This part cools a chiller's tank: propane boils inside it and takes 145 W from glycol mix at -15 °C. The tank measures 157.6 × 255.6 mm inside, with 23.8 mm corner radii. From the middle of its floor's underside (x right, y rear, z up), the feed end must point down at (-32, 53.5, -56) and the outlet end at (-66, 35), entering a 10.1 mm socket whose mouth is at z = -56. Both ends are welded where they pass the floor. Four upright stays, 14 mm wide, 84 mm high and 1.2 mm thick, stand on the floor at y = ±65 on both long sides; they are welded to the outside of the turns and carry them. The liquid may fall to z = 87. Room must stay for a 12 mm standpipe at (-30, 91), a 3 mm probe at (-48, 72) and a 17 mm float at (40, -63). Compressor oil must not collect inside. It bears 25 bar, and 1,000 a year are needed.

One continuous tube means no joint inside the liquid. It is 304 stainless, which bears glycol and can be welded to the tank's floor, 10 × 1 mm, CNC bent from about 3.5 m. At 25 bar the hoop stress is 2.5 × 8 / 2 = 10 MPa.

The turns are oblongs of 132 × 230 mm on the centre line, with 20 mm corner radii, two diameters. They follow the tank's wall 8 mm away and leave the middle free for standpipe, probe and float. Four full turns and part of a fifth put about 0.1 m² into the liquid, or 1.4 kW/m² at 145 W.

The feed rises to the top first. From there the tube falls 12 mm per turn, without a low point, so oil runs on to the outlet. The top turn reaches z = 86, just under the lowest liquid level, so every turn stays wet.

CAD program (OpenSCAD, mm):

```openscad
// Evaporator. The middle of the tank floor's underside lies at [0, 313, 198].

$fn = 96;

LAP = 6;
COIL_TUBE = [10, 1];
TANK_Y = 313;
// half sizes of its oblong turns
COIL_X = 66;
COIL_Y = 115;
COIL_R = 20;
COIL_PITCH = 12;
COIL_TURNS = 4;
COIL_Z = 222;
COIL_END = 142;
LOOP_R = 18.5;  // how far the feed end lies behind the outlet end
COIL_OUT = [-COIL_X, 348];
COIL_IN = [-32, COIL_OUT.y + LOOP_R];

function unit(v) = v / norm(v);

// The part of v that is square to the unit vector t, at length 1.
function square_to(v, t) = unit(v - (v * t) * t);

// The points and directions along a bend of radius r at a corner.
function bend(before, corner, after, r) =
    let (
        a = unit(corner - before),
        b = unit(after - corner),
        n = square_to(b, a),
        angle = acos(a * b),
        start = corner - a * r * tan(angle / 2),
        steps = ceil($fn * angle / 360)
    )
    [for (i = [0 : steps])
        let (t = angle * i / steps)
        [start + r * (a * sin(t) + n * (1 - cos(t))), a * cos(t) + n * sin(t)]];

// The points and directions of a path whose corners are bent to radius r.
function route(corners, r) =
    let (last = len(corners) - 1)
    [
        [corners[0], unit(corners[1] - corners[0])],
        for (i = [1 : last - 1]) each bend(corners[i - 1], corners[i], corners[i + 1], r),
        [corners[last], unit(corners[last] - corners[last - 1])]
    ];

// Height of the coil at point i of its plan.
function coil_z(plan, i) =
    i == 0 ? COIL_Z
    : coil_z(plan, i - 1) + norm(plan[i] - plan[i - 1]) * COIL_PITCH / (4 * (COIL_X + COIL_Y));

// Fed at the top, it falls all the way to its outlet, so that no oil lies in it.
function evaporator_path() =
    let (
        turn = [for (c = [[-1, -1], [1, -1], [1, 1], [-1, 1]])
            [c.x * COIL_X, TANK_Y + c.y * COIL_Y]],
        plan = [
            COIL_OUT,
            for (i = [1 : COIL_TURNS]) each turn,
            turn[0],
            turn[1],
            [COIL_X, COIL_IN.y],
            COIL_IN
        ]
    )
    route([
        [COIL_OUT.x, COIL_OUT.y, COIL_END - LAP],
        for (i = [0 : len(plan) - 1]) [plan[i].x, plan[i].y, coil_z(plan, i)],
        [COIL_IN.x, COIL_IN.y, COIL_END]
    ], COIL_R);

// A tube of size [diameter, wall] along a path that starts upwards.
module tube(path, size) {
    d = size[0];
    wall = size[1];
    n = $fn;
    m = 2 * n;  // points in a ring: the outer circle, then the bore
    last = len(path) - 1;

    // one direction across the tube at each point, carried along without twist
    across = [for (i = 0, u = [1, 0, 0];
                   i <= last;
                   u = square_to(u, path[min(i + 1, last)][1]), i = i + 1) u];

    points = [for (i = [0 : last])
        let (p = path[i][0], u = across[i], v = cross(path[i][1], u))
        for (r = [d / 2, d / 2 - wall], j = [0 : n - 1])
            p + r * (u * cos(360 * j / n) + v * sin(360 * j / n))];

    edges = [
        for (j = [0 : n - 1]) [j, (j + 1) % n],
        for (j = [0 : n - 1]) [n + (j + 1) % n, n + j]
    ];

    sides = [for (i = [0 : last - 1], e = edges)
        let (a = i * m + e[0], b = i * m + e[1])
        each [[a, a + m, b + m], [a, b + m, b]]];

    start = [for (j = [0 : n - 1])
        let (k = (j + 1) % n)
        each [[j, k, n + k], [j, n + k, n + j]]];

    end = [for (f = start) [f[2] + last * m, f[1] + last * m, f[0] + last * m]];

    polyhedron(points = points, faces = concat(sides, start, end), convexity = 20);
}

tube(evaporator_path(), COIL_TUBE);
```
